- One design for both ends of a robot: at the front it carries an obstacle sensor, at the rear a charging socket.
- Datum: chassis top in the middle of the mounting face, which looks outward.
- Chassis: M4 nuts 30 mm to each side, 10 mm outward of the mounting face; the plate ends about 30 mm out.
- Sensor: 70 x 24 mm, middle 65 mm up; M3 threads 28 mm to each side, 69 mm up. Its plug leaves backward at 57 mm.
- Socket: 80 x 46 mm, middle 42 mm up; screw bosses 47 mm to each side at that height. Switch, lamp and power tabs stick out backward within 60 x 38 mm.
- Load: docking pushes the socket inward with up to 55 N, the most the tyres can grip.
- 6,000 a year, indoors.

An upright face on a foot is one bend in 2 mm aluminium sheet. Both hole patterns fit on one 112 mm wide face, so a single laser program and one stock item serve both ends.

A 64 x 40 mm window, from 21 to 61 mm up, lets the socket's tabs and switch through at the rear and the sensor's plug at the front. The sensor's screws sit above it and the socket's beside it, in strips 24 mm wide.

The foot points outward, under the socket. Its screws can thus be reached from above before the socket or sensor goes on, and the space behind the face stays free for leads.

Docking bends the strips most at the window's lower edge, 21 mm below the push: 55 x 21 / (2 x 24 x 2² / 6) = 36 MPa, well under the sheet's yield of about 190. Ribs or a second bend are not needed.

The part in CadQuery (millimetres):

```python
"""End bracket.

The origin is on the chassis top, in the middle of the upright's back; the mounting face lies at y = 2 and looks to +y.
Heights in the constants count from the floor, 25 mm below the chassis top.
"""

import cadquery as cq

PORT_Z = (44, 90)
CHASSIS_Z = 20
CHASSIS_T = 5
BASE_Z = CHASSIS_Z + CHASSIS_T
SHEET_T = 2
FOOT_L = 19
FOOT_HOLE = 12
BRACKET_W = 112
BRACKET_TOP_Z = 101
BRACKET_WINDOW = (64, 46, 86)
PORT_SCREW_X = 47
SENSOR_SCREW = (28, 94)
BRACKET_SCREW_X = 30
PORT_MID_Z = sum(PORT_Z) / 2


def bracket_sheet():
    """One bracket serves the obstacle sensor at the front and the charging port at the rear; its foot points to +y."""
    t, (wide, low, high) = SHEET_T, BRACKET_WINDOW
    top = BRACKET_TOP_Z - BASE_Z
    sheet = (
        cq.Workplane("YZ")
        .moveTo(FOOT_L, 0)
        .lineTo(2 * t, 0)
        .tangentArcPoint((0, 2 * t), relative=False)
        .lineTo(0, top)
        .lineTo(t, top)
        .lineTo(t, 2 * t)
        .tangentArcPoint((2 * t, t), relative=False)
        .lineTo(FOOT_L, t)
        .close()
        .extrude(BRACKET_W / 2, both=True)
        .edges("(|Y and >Z) or (|Z and >Y)")
        .fillet(5)
    )
    window = (
        cq.Workplane("XZ")
        .center(0, (low + high) / 2 - BASE_Z)
        .rect(wide, high - low)
        .extrude(-t)
        .edges("|Y")
        .fillet(4)
    )
    foot_holes = (
        cq.Workplane("XY")
        .pushPoints([(x, FOOT_HOLE) for x in (-BRACKET_SCREW_X, BRACKET_SCREW_X)])
        .circle(4.5 / 2)
        .extrude(t)
    )
    screws = ((PORT_SCREW_X, PORT_MID_Z), SENSOR_SCREW)
    screw_holes = (
        cq.Workplane("XZ")
        .pushPoints([(side * x, z - BASE_Z) for x, z in screws for side in (-1, 1)])
        .circle(3.4 / 2)
        .extrude(-t)
    )
    return sheet.cut(window).cut(foot_holes).cut(screw_holes)


result = bracket_sheet()
```
